This cross wall divides the middle bay of a small plastic boat from the bay behind it. It also dams the foam poured into the middle bay, and its outer ends close two air tanks.

Heights are from the ground plane, widths from the centreline; shells are 2 mm thick.
- Hull, outside: keel at 15, half width 108; tunnel roofs at 121, from x = 120 to 204; sides at about x = 247 at the seam, height 198. Foam in the outer hulls stands to 117.
- Deck, outside: slopes in from (257, 200) to (198, 284), level to (154, 284), up to (140, 304). It is lowered on last, onto adhesive.
- Foam in the middle bay reaches 190. No opening below that.
- Tanks lie outboard of x = 184: no openings there.
- Cables pass at x = ±150, height 206, in grommets for a 25 mm hole and a 1.5 mm panel.
- A hand must reach through on both sides.
- 300 a year.

Foam bonds to one face of this wall over most of its lower half, so the sheet needs little stiffness of its own. I use 1.5 mm ABS, which bonds to the shells and is the panel thickness the grommets are made for. Cut flat, it needs no tool.

The edge follows the hull's inner skin with 1 mm for adhesive. The hull is formed too, and where its skin comes out 2.5 mm thick, 0.5 mm of this gap is left. With a gap of only 0.1 mm, the wall would be 0.4 mm too big there. Between the steep sides of the centre hull it would then ride up by about 3.5 mm and hold the deck off. The gap is closed with gap-filling adhesive before the foam is poured. So loose an edge doesn't set the wall's height, so a jig on the hull's flange holds it until the adhesive has set. Under the deck I leave 1.5 mm, because formed shells vary and the deck comes down blind onto a bead that must fill the gap.

Each hand hole is 96 x 64 mm with large corner radii, centred at x = ±104 and height 250. That leaves about 6 mm of sheet beside the cable hole, and the opening ends at x = 152, well inboard of the tanks. A 64 mm hole in the middle saves weight. The lowest edge of any opening is at 193.5, just above the foam.

The part in build123d (millimetres):

```python
"""Aft bulkhead. It reaches up into the shoulders, and closes the fore ends of the quarter tanks.

Drawn flat: x is the width from the centreline, and y the height from the ground plane.
But the functions' argument y, and the names that end in _Y, are places along the boat, counted aft from the middle of the middle bay.
"""

import math
from build123d import *

SIDES = (1, -1)
WALL = 2
SEAM_Z = 198
BOW_Y = -480
HALF_BEAM = 257
MIDBODY = 90  # the hull's sections are alike this far fore and aft of y = 0, the middle of the middle bay
SHEER_R = 600
KEEL_Z, KEEL_HALF, KEEL_FLARE = 15, 108, 12
RUN_Y, RUN_HALF, RUN_Z = (100, 340), 50, 80  # the centre hull narrows and rises toward the stern
FOREFOOT_Y = -300
ROOF_Z, TUNNEL_X, TOPSIDE_X = 121, 204, 251
SPONSON_X, SPONSON_Z = (217, 241), (84, 0)  # sides of its keel; its depth amidships and aft, where it is the thruster's skeg
STEM_Z = {"keel": SEAM_Z + 3, "roof": SEAM_Z + 14, "sponson": SEAM_Z + 8}  # the lines run out above the seam
STEM_HALF = 64
CHINE_R = (12, 22, 22, 11, 11)
DECK_LEAN = 35
LEDGE_Z, SHOULDER_Z, DECK_Z, BROW_Z, TOE_Z = (SEAM_Z + h for h in (47, 86, 106, 120, 14))
TRUNK_HALF = 140
EDGE_R, ROOT_R = 10, 4
BOND, DECK_BOND = 1, 1.5  # gaps for adhesive: to the hull, whose formed skin may be 0.5 thicker than WALL, and under the deck, where a bead fills it
BULKHEAD_T = 1.5
HAND_HOLE = ((104, SEAM_Z + 52), (96, 64))  # a hand reaches through into the middle bay
CABLE_WAY = (150, SEAM_Z + 8)
RUBBER_GROMMET_HOLE = 25  # hole in the panel
POUR_Z, SPONSON_POUR = SEAM_Z - 8, (130, ROOF_Z - 4)  # foam fills the middle bay to this height, and the sponsons (outboard of x, up to z)
DECK_AT = {  # the deck over each bulkhead: half widths of seam and trunk, height of the ledge, and what the trunk's round corner takes off its top
    "bow": (219.5, 114, LEDGE_Z, 0),
    "fore": (HALF_BEAM, TRUNK_HALF, LEDGE_Z, 0),
    "aft": (HALF_BEAM, TRUNK_HALF, SHOULDER_Z, 0),
    "stern": (HALF_BEAM, TRUNK_HALF, LEDGE_Z, 5),
}


def mirrored(half):
    """A closed outline from its port half."""
    return [p for p in half if p[0]] + [(-x, y) for x, y in reversed(half) if x]


def rounded(points, radii):
    """A polygon with a radius of its own at each corner."""
    with BuildSketch() as outline:
        Polygon(*points, align=None)
        for point, radius in zip(points, radii):
            if radius:
                fillet(outline.vertices().sort_by_distance((*point, 0))[0], radius)
    return outline.face()


def slope(degrees):
    return math.tan(math.radians(degrees))


def hull_lines(y):
    """Corners (x, z) of the port half of the hull's section: keel, tunnel, sponson, side."""
    run = min(max((y - RUN_Y[0]) / (RUN_Y[1] - RUN_Y[0]), 0), 1)
    run = run * run * (3 - 2 * run)
    entry = max(-y - MIDBODY, 0)
    rise = (max(FOREFOOT_Y - y, 0) / (FOREFOOT_Y - BOW_Y)) ** 2
    narrow = 1 - (SHEER_R - math.sqrt(SHEER_R**2 - entry**2)) / HALF_BEAM
    fine = (KEEL_HALF - STEM_HALF) * (entry / (BOW_Y + MIDBODY)) ** 2
    half = KEEL_HALF + (RUN_HALF - KEEL_HALF) * run
    keel = KEEL_Z + (RUN_Z - KEEL_Z) * run + (STEM_Z["keel"] - KEEL_Z) * rise
    roof = ROOF_Z + (STEM_Z["roof"] - ROOF_Z) * rise**1.5
    sponson = SPONSON_Z[0] + (SPONSON_Z[1] - SPONSON_Z[0]) * run + (STEM_Z["sponson"] - SPONSON_Z[0]) * rise
    top = SEAM_Z + 40
    side = SPONSON_X[1] + (TOPSIDE_X - SPONSON_X[1]) * (top - sponson) / (SEAM_Z - SPONSON_Z[1]) / narrow
    corners = [(0, keel), (half - fine, keel), (half + KEEL_FLARE, roof), (TUNNEL_X, roof), (SPONSON_X[0], sponson), (SPONSON_X[1], sponson), (side, top)]
    return [Vector(x * narrow, z) for x, z in corners]


def hull_section(y, inset):
    """The hull's section at y, with its skin moved inward by inset, square to the surface."""
    corners = hull_lines(y)
    drift = [a - b for a, b in zip(hull_lines(y + 0.01), hull_lines(y - 0.01))]
    normals = [(b - a).normalized().rotate(Axis.Z, 90) for a, b in zip(corners, corners[1:])] + [Vector(0, 1)]
    points, radii = [], []
    for corner, move, a, b, radius in zip(corners[1:], drift[1:], normals, normals[1:], (*CHINE_R, 0)):
        da, db = (inset * math.hypot(1, n.dot(move) / 0.02) for n in (a, b))
        turn = a.cross(b).Z
        points.append((corner.X + (da * b.Y - db * a.Y) / turn, corner.Y + (db * a.X - da * b.X) / turn))
        radii.append(radius and radius * corners[-2].X / SPONSON_X[1] - math.copysign(inset, turn))
    return rounded(mirrored(points), radii + radii[::-1])


def sponson_pour():
    """The part of the hull's section that holds the sponsons."""
    x, z = SPONSON_POUR
    with BuildSketch() as section:
        Rectangle(2 * HALF_BEAM, 2 * z)
        Rectangle(2 * x, 2 * z, mode=Mode.SUBTRACT)
    return section.sketch


def deck_section(inset, which="fore", y=0):
    """The deck's section over a bulkhead, carried down into the hull's at y and moved inward by inset."""
    lean, (seam, top, ledge_z, corner) = slope(DECK_LEAN), DECK_AT[which]
    chine, sheer = hull_lines(y)[-2:]
    side_x = chine.X + (sheer.X - chine.X) * (POUR_Z - chine.Y) / (sheer.Y - chine.Y)
    deck = [(side_x, POUR_Z - 5), (side_x, SEAM_Z + WALL + (seam - side_x) / lean), (seam - (ledge_z - SEAM_Z - WALL) * lean, ledge_z), (top + (DECK_Z - ledge_z) * lean, ledge_z), (top - corner, DECK_Z)]
    radii = [0, EDGE_R, EDGE_R + 2, ROOT_R, EDGE_R + 2]
    with BuildSketch() as section:
        add(rounded(mirrored(deck), radii + radii[::-1]))
        offset(amount=-inset)
    return section.sketch


def bulkhead_outline(which, y=0):
    """It fits the hull at y, stands on the foam in the sponsons, and leaves a gap for adhesive under the deck."""
    with BuildSketch() as outline:
        add(hull_section(y - BULKHEAD_T, WALL + BOND))
        add(hull_section(y + BULKHEAD_T, WALL + BOND), mode=Mode.INTERSECT)
        Rectangle(2 * HALF_BEAM, 2 * (SEAM_Z - 6), mode=Mode.INTERSECT)
        add(sponson_pour(), mode=Mode.SUBTRACT)
        add(deck_section(WALL + DECK_BOND, which, y))
    return outline.face()


which = "aft"

with BuildPart() as bulkhead:
    with BuildSketch():
        add(bulkhead_outline(which))
        (x, z), size = HAND_HOLE
        with Locations((x, z), (-x, z)):
            RectangleRounded(*size, 0.4 * size[1], mode=Mode.SUBTRACT)
        with Locations((0, z)):
            Circle(size[1] / 2, mode=Mode.SUBTRACT)  # lightens it
        with Locations([(side * CABLE_WAY[0], CABLE_WAY[1]) for side in SIDES]):
            Circle(RUBBER_GROMMET_HOLE / 2, mode=Mode.SUBTRACT)
    extrude(amount=BULKHEAD_T)

result = bulkhead.part
```
